A robot vacuum's laser scanner spins above the deck and needs a guard. Datum: the scanner's axis, with heights above the floor.

The scanner's head is 62 mm across, reaches 90.5 and looks out between 79 and 87, through two windows, one for the beam and one for its return. Their middles lie 12 mm right and 11 mm left of the axis, and both look the same way. The deck's top is at 73.5. Four tubes pass through it, 5.6 mm in bore, at 39.3 mm radius and 45, 135, 225 and 315 degrees from straight ahead. They end on the scanner's base at 65, whose holes take 2.2 mm screws from below; these must clamp base, deck and guard. The lid around has a hole of 42.5 mm radius and its top at 76.6.

Leave 45 degrees clear each side of straight ahead, and shade at most 15 per cent of the circle. Stay below 105. The robot may push the roof's edge against a shelf with 15 N. Indoors; 300,000 a year.

The guard is a roof on four posts over a ring, moulded in ABS as one piece.

The slit runs from 78 to 87.5, just wider than the scanner's view. The roof is 36 mm in radius and the ring's bore 36.8 mm, so core and cavity pass each other and meet in the slit. The core also forms the posts' flanks inside that joint, so there they narrow downward by 1 degree a side, and upward only outside it. With flanks that narrow upward throughout, each foot has to lift through a groove up to 0.24 mm a side too narrow. As it is, no slides are needed.

Posts at most 3 mm wide stand at 76 and 135 degrees on both sides. The windows lie beside the axis, so each post casts two shadows of about 6 degrees, some 19 degrees to its left and right. They end at most 23 degrees from the post, which leaves 53 degrees clear each way ahead, and they shade 13 per cent of the circle. Posts 7 mm wide at 58 and 135 degrees seem enough from the axis, where they leave 52 degrees clear each way. But through the windows they leave only 32, 13 too few, and shade 28 per cent. A 15 N push puts 3.75 N on each post. Over the 9.5 mm slit, on a section of 2.4 × 2.8 mm, that bends it to about 7 MPa, which ABS carries easily.

The roof's underside is at 92.3, 1.8 mm above the head. Four bosses of 4.7 mm reach down through the deck's tubes to 65.1 and take the screws. The ring fills the lid's hole to within 0.5 mm.

The part in OpenSCAD (millimetres):

```openscad
// Turret guard.

$fn = 96;

DRAFT = 1;
FINE_DRAFT = 0.6;
DECK_TOP = 73.5;
LID_TOP = 76.6;
TURRET_R = 36;
TURRET_TOP = 94.5;
COLLAR_R = 42;
SLIT_Z = [78, 87.5];
SMALL = [2.5, 1.7, 4.6];
SCANNER_LUG_R = 39.3;
SCANNER_Z = 65;

low = SLIT_Z[0];
high = SLIT_Z[1];
eps = 0.01;

function xy(p) = [p[0], p[1]];
function unit(v) = v / norm(v);

// Arc of radius r that rounds corner p between its neighbours a and b
function corner(a, p, b, r, steps = 16) =
    let (
        u = unit(a - p),
        v = unit(b - p),
        half = acos(u * v) / 2,
        centre = p + unit(u + v) * r / sin(half),
        start = p + u * r / tan(half) - centre,
        a0 = atan2(start[1], start[0]),
        sweep = -sign(cross(u, v)) * (180 - 2 * half)
    )
    [for (i = [0:steps])
        let (t = a0 + sweep * i / steps)
        centre + r * [cos(t), sin(t)]];

// A polygon; a third number rounds that corner.
module outline(points) {
    n = len(points);
    polygon([for (i = [0:n - 1])
        let (p = points[i])
        each len(p) == 3
            ? corner(xy(points[(i + n - 1) % n]), xy(p), xy(points[(i + 1) % n]), p[2])
            : [p]]);
}

// The profile (r, z) turned about an upright axis.
module lathed(profile) {
    rotate_extrude($fn = 360) outline(profile);
}

// A radial bar, w to each side at z0; the draft narrows it toward z1.
module bar(w, z0, z1) {
    w1 = w - abs(z1 - z0) * tan(DRAFT);
    translate([25, 0, 0])
        rotate([90, 0, 90])
            linear_extrude(20)
                polygon([[-w, z0], [w, z0], [w1, z1], [-w1, z1]]);
}

module at_posts() {
    for (a = [76, -76, 135, -135]) rotate([0, 0, a]) children();
}

module at_scanner_lugs() {
    for (k = [0:3])
        rotate([0, 0, 45 + 90 * k])
            translate([SCANNER_LUG_R, 0, 0]) children();
}

// Posts: core and cavity meet on a cone across the slit; the flanks narrow downward inside it, and upward outside it
module posts() {
    // Core side
    intersection() {
        lathed([
            [34.4, DECK_TOP], [37.5, DECK_TOP], [37.5, low],
            [TURRET_R + 0.05, high], [TURRET_R - 1.9, TURRET_TOP - 2],
            [32.8, TURRET_TOP - 2], [34.3, low]
        ]);
        at_posts() bar(1.3, TURRET_TOP, DECK_TOP - 1);
    }
    // Cavity side
    intersection() {
        lathed([
            [37.8, low - 2], [38.2, low], [TURRET_R - 0.1, high + 1],
            [TURRET_R, high], [36.8, low]
        ]);
        at_posts() bar(1.5, DECK_TOP, TURRET_TOP);
    }
}

module scanner_lug() {
    z0 = SCANNER_Z + 0.1;
    translate([0, 0, z0])
        cylinder(h = DECK_TOP - z0 + eps,
                 r1 = 4.7 / 2 - (DECK_TOP - z0) * tan(FINE_DRAFT),
                 r2 = 4.7 / 2);
}

difference() {
    union() {
        // Turret cap
        lathed([
            [0, TURRET_TOP], [TURRET_R - 0.2, TURRET_TOP, 2.5],
            [TURRET_R, high], [TURRET_R - 2, high],
            [TURRET_R - 2.4, TURRET_TOP - 2.2, 0.8], [0, TURRET_TOP - 2.2]
        ]);
        // Collar
        lathed([
            [36.9, DECK_TOP], [COLLAR_R, DECK_TOP], [COLLAR_R, LID_TOP],
            [38.7, LID_TOP + 0.4], [38.4, low], [36.8, low]
        ]);
        posts();
        at_scanner_lugs() scanner_lug();
    }
    // Screw holes in the scanner lugs
    at_scanner_lugs()
        translate([0, 0, SCANNER_Z])
            cylinder(h = DECK_TOP - 1 - SCANNER_Z, d = SMALL[1]);
}
```
